Needed: 12,000 a year of a sample holder that hangs in a centrifuge's rotor and swings out 90° as it spins. Heights count from its pivot axis.

- Two fixed 8 mm pegs lie on the pivot axis. Their tips, chamfered by 0.3 mm, are 50 mm apart and the collars behind them 58.6 mm. The user lowers the holder onto them from above and lifts it off again.
- The pivot is 70 mm from the rotor's axis, the speed 4,400 rpm. Each peg may carry 4 kN.
- It holds up to 190 g: a vessel 38 mm across and 106 tall, or an adapter with a 39.2 mm disc and four lobes of 17.6 mm, centred on a 13.5 mm radius. Both stand at z = −65.
- An aerosol cap with an M54 × 2 thread must fit the mouth.
- The chamber's wall is 76 mm from the pivot. Keep 3.5 mm clear of it.
- It is autoclaved at 121 °C for 20 minutes.

Weight counts twice here, because the pegs carry the holder as well as its load. In 7075-T6 I estimate 195 g, with the loaded centre of mass 90 mm from the rotor's axis: (0.195 + 0.19) × 0.09 × 461² = 7.4 kN, or 3.7 kN a peg. At 12,000 a year a deep cup suits impact extrusion. It is then turned, milled and anodised.

The 49 mm body passes between the peg tips. A 58 mm collar above it has two grooves, open below and flared to find the pegs. Their closed ends bear on 3.7 mm of each peg: 3,700 / (8 × 3.7) = 125 MPa, well under the alloy's yield.

A round bore for the adapter would be about 45 mm and leave the vessel loose. I use a 40 mm bore with four 18 mm lobes. They lie at 45° to the grooves, where 4.6 mm of wall remains; the thinnest wall, outside a lobe, is 2 mm.

A 6.5 mm radius round the bottom keeps its sweep to 72 mm, 4 mm from the chamber's wall. The 54 mm neck takes the cap's thread.

The part in CadQuery (millimetres):

```python
"""Bucket."""

import math
import cadquery as cq

PEG_D = 8
BUCKET_D, BUCKET_BOTTOM, BUCKET_FLOOR, BUCKET_RIM, BUCKET_CORNER = 49, -69.5, -65, 23, 6.5
COLLAR_D, COLLAR_Z, MOUTH_THREAD, MOUTH_RELIEF = 58, (-7, 10), (54, 2), (51, 4)  # M54 x 2 for an aerosol cap
BORE_D, LOBE_D, LOBE_R, FLOOR_CORNER, LEAD_IN = 40, 18, 13.5, 3, 0.6  # takes a 100 mL vessel of 38
GROOVE_W = 8.2
GROOVE_FLOOR = 24.6
GROOVE_FLARE = (2, 4)
LOBES = [(LOBE_R * math.cos(math.radians(a)), LOBE_R * math.sin(math.radians(a))) for a in (45, 135, 225, 315)]


def facing(y):
    """The plane at y, drawn in x and z; its normal points to -Y."""
    return cq.Workplane("XZ", origin=(0, y, 0))


def bucket_body():
    body, collar, mouth, relief = BUCKET_D / 2, COLLAR_D / 2, MOUTH_THREAD[0] / 2, MOUTH_RELIEF[0] / 2
    (low, high), start = COLLAR_Z, COLLAR_Z[1] + MOUTH_RELIEF[1]
    return (
        cq.Workplane("XZ")
        .polyline([(0, BUCKET_BOTTOM), (body, BUCKET_BOTTOM), (body, low), (collar - 0.5, low), (collar, low + 0.5),
                   (collar, high - 0.5), (collar - 0.5, high), (relief, high), (relief, start), (mouth, start),
                   (mouth, BUCKET_RIM - 1.5), (mouth - 1.5, BUCKET_RIM), (0, BUCKET_RIM)])
        .close()
        .revolve(360, (0, 0, 0), (0, 1, 0))
        .faces("<Z").edges().fillet(BUCKET_CORNER)
        .edges("%CIRCLE")
        .filter(lambda e: abs(e.Center().z - low) < 0.01 and abs(e.radius() - body) < 0.01)
        .fillet(0.8)
    )


bucket = bucket_body()
for places, d in (([(0, 0)], BORE_D), (LOBES, LOBE_D)):
    bores = (
        cq.Workplane("XY", origin=(0, 0, BUCKET_FLOOR))
        .pushPoints(places)
        .circle(d / 2)
        .extrude(BUCKET_RIM - BUCKET_FLOOR)
        .faces("<Z").edges().fillet(FLOOR_CORNER)
    )
    bucket = bucket.cut(bores)

for places, d in (([(0, 0)], BORE_D), (LOBES, LOBE_D)):
    for x, y in places:
        bucket = bucket.cut(
            cq.Solid.makeCone(d / 2 - LEAD_IN, d / 2 + LEAD_IN, 2 * LEAD_IN, pnt=cq.Vector(x, y, BUCKET_RIM - 2 * LEAD_IN))
        )

(wide, long), half, low = GROOVE_FLARE, GROOVE_W / 2, COLLAR_Z[0]
for side in (-1, 1):  # the groove's closed end hangs on the peg
    groove = (
        facing(side * GROOVE_FLOOR)
        .center(0, (PEG_D - GROOVE_W) / 2 - 10)
        .slot2D(20 + GROOVE_W, GROOVE_W, 90)
        .extrude(-side * 10)
    )
    flare = (
        facing(side * GROOVE_FLOOR)
        .polyline([(-half - wide, low), (half + wide, low), (half, low + long), (-half, low + long)])
        .close()
        .extrude(-side * 10)
    )
    bucket = bucket.cut(groove).cut(flare)

result = bucket
```
